A robot's tool flange may turn 180° either way from its middle and must then be stopped within a few degrees, which a single fixed pin can't do, as the whole travel is a full turn. Measured along the axis from the wrist's centre, the fixed nose is 44 mm across up to 78 mm and the turning flange 43 mm from 80 to 90 mm; a 5 mm pin stands out of the nose at 64 mm, to a radius of 28 mm, and another out of the flange at 85 mm, to 27.5 mm, on opposite sides in mid-travel. The drive's peak is 14 N m, lacquer mist settles on everything, and 40 are needed a year.

The travel can be shared by a loose ring between the two pins. The flange's pin crosses a notch in the ring, then takes the ring along until a second notch meets the nose's pin.

Each notch has to allow a little over 90° either way. I mill away each end of the ring up to 3 mm past its middle, on opposite sides. A 5 mm pin then swings 91°, and the two together stop the flange at 182°.

The ring is acetal, turned from rod, so it slides dry on the nose and softens the blow. At 14 N m the pins press with about 560 N. It is 56 mm across, so that neither pin stands out past it, with a bore of 44.3 mm, and reaches from 60 to 89 mm. The notches are 6.8 mm deep, which leaves a full band of 15.4 mm between them. Their floors pass the pins with 0.3 mm, so the pins also hold the ring in place lengthwise.

The part in build123d (millimetres):

```python
"""Stop collar. It turns freely on the nose, between two pins. The flange's pin crosses the front notch, then takes the collar along until the rear notch meets the nose's pin."""

from build123d import *

LEAD = 0.5  # lead-in chamfer
NOSE_D = 44
NOSE_PIN_Z = 64
FLANGE_PIN_Z = 85
SWIVEL_PIN_D = 5
STOP_COLLAR_D = 56
STOP_COLLAR_PLAY = 0.3
STOP_COLLAR_LIP = 4
NOTCH_OFFSET = 3


def outline(points, plane=Plane.XY):
    """A polygon; a third number rounds that corner."""
    with BuildSketch(plane) as sketch:
        Polygon(*[p[:2] for p in points], align=None)
        for x, y, radius in (p for p in points if len(p) > 2 and p[2]):
            fillet(sketch.vertices().sort_by_distance((x, y, 0))[0], radius)
    return sketch.sketch


def half_section(points):
    """The half section of a round piece as (diameter, z); a third number chamfers that corner."""
    path = [Vector(p[0] / 2, p[1]) for p in points]
    cut = []
    for k, (here, p) in enumerate(zip(path, points)):
        cut += [here + (path[j % len(path)] - here).normalized() * p[2] for j in (k - 1, k + 1)] if len(p) > 2 else [here]
    return outline([(v.X, v.Y) for v in cut], Plane.XZ)


def slab(x, y, z, mode=Mode.ADD):
    """A block between two values along each axis."""
    with Locations((sum(x) / 2, sum(y) / 2, sum(z) / 2)):
        Box(abs(x[1] - x[0]), abs(y[1] - y[0]), abs(z[1] - z[0]), mode=mode)


STOP_COLLAR_ENDS = NOSE_PIN_Z - STOP_COLLAR_LIP, FLANGE_PIN_Z + STOP_COLLAR_LIP
NOTCH_DEPTH = STOP_COLLAR_LIP + SWIVEL_PIN_D / 2 + STOP_COLLAR_PLAY


def stop_collar_blank():
    (rear, front), bore = STOP_COLLAR_ENDS, NOSE_D + STOP_COLLAR_PLAY
    with BuildPart() as piece:
        revolve(half_section([(bore, rear, LEAD), (STOP_COLLAR_D, rear, LEAD), (STOP_COLLAR_D, front, LEAD), (bore, front, LEAD)]), Axis.Z)
    return piece.part


with BuildPart() as piece:
    add(stop_collar_blank())
    for end, way in zip(STOP_COLLAR_ENDS, (1, -1)):
        slab((-way * NOTCH_OFFSET, way * STOP_COLLAR_D), (-STOP_COLLAR_D, STOP_COLLAR_D), (end, end + way * NOTCH_DEPTH), Mode.SUBTRACT)

result = piece.part
```
